- First stage of the gearing that raises a toy tank on its arms. It must hold them when the motor is off.
- Datum: the motor's front face, along its shaft.
- Motor: 2 mm shaft with a straight knurl, 2.06 over the ridges, ending 7.5 mm out; a front boss stands 1.6 mm proud. Up to 14,000 rpm.
- Worm wheel: acetal, 36 teeth, module 0.5, 20 degrees. Its axis crosses 8.85 mm out, 12 mm from the shaft's.
- A post of the case stands 13.6 mm out.
- Thrust: 3 N when the clutch behind the wheel slips.
- Greased, closed case; 100,000 a year.

Holding without current asks for a small lead angle, so I take a single start. The centre distance leaves a pitch diameter of 2 x 12 - 18 = 6 mm. With a lead of 1.57 mm the angle is 4.8 degrees, below the friction angle of brass on acetal, about 8 degrees.

At 14,000 rpm the rubbing heats the thread. Brass leads that heat away and runs well on acetal, and C360 cuts freely: bore, thread and parting-off come from one set-up on bar.

The worm is 10 mm long. It starts 0.2 mm clear of the motor's boss and ends 2.95 mm past the wheel's axis, beyond the zone where the teeth touch and short of the post. The shaft fills 5.7 mm of its 2 mm bore, and the knurl grips there. Under the thread the root is 4.75 mm across, so nearly 1.4 mm of wall stands the press fit.

The model, in FreeCAD:

```python
"""Worm. Single start, right hand, module 0.5; its lead angle of 4.8 degrees holds the arms.

z runs outward along the motor's shaft, from the worm's end next to the motor; that end lies 1.8 mm out from the motor's front face.
"""

import math
import FreeCAD as App
import Part
from FreeCAD import Vector

FINE = 0.5
PRESSURE = 20
SHAFT_D = 2
WORM_PITCH_D, WORM_L, WORM_LEAD, WORM_GAP = 6, 10, math.pi * FINE, 0.82

pitch, slope = WORM_PITCH_D / 2, math.tan(math.radians(PRESSURE))
root, beyond = pitch - 1.25 * FINE, pitch + FINE + 0.1

helix = Part.makeHelix(WORM_LEAD, WORM_LEAD, pitch)
points = [
    Vector(r, 0, s * (WORM_GAP / 2 + (r - pitch) * slope))
    for r, s in ((root, -1), (beyond, -1), (beyond, 1), (root, 1))
]
profile = Part.makePolygon(points + points[:1])
groove = Part.Wire(helix.Edges).makePipeShell([profile], True, True)

worm = Part.makeCylinder(WORM_PITCH_D / 2 + FINE, WORM_L)
for k in range(-1, math.ceil(WORM_L / WORM_LEAD) + 1):
    worm = worm.cut(groove.translated(Vector(0, 0, k * WORM_LEAD)))
worm = worm.cut(Part.makeCylinder(SHAFT_D / 2, WORM_L))

result = worm
Part.show(result)
```
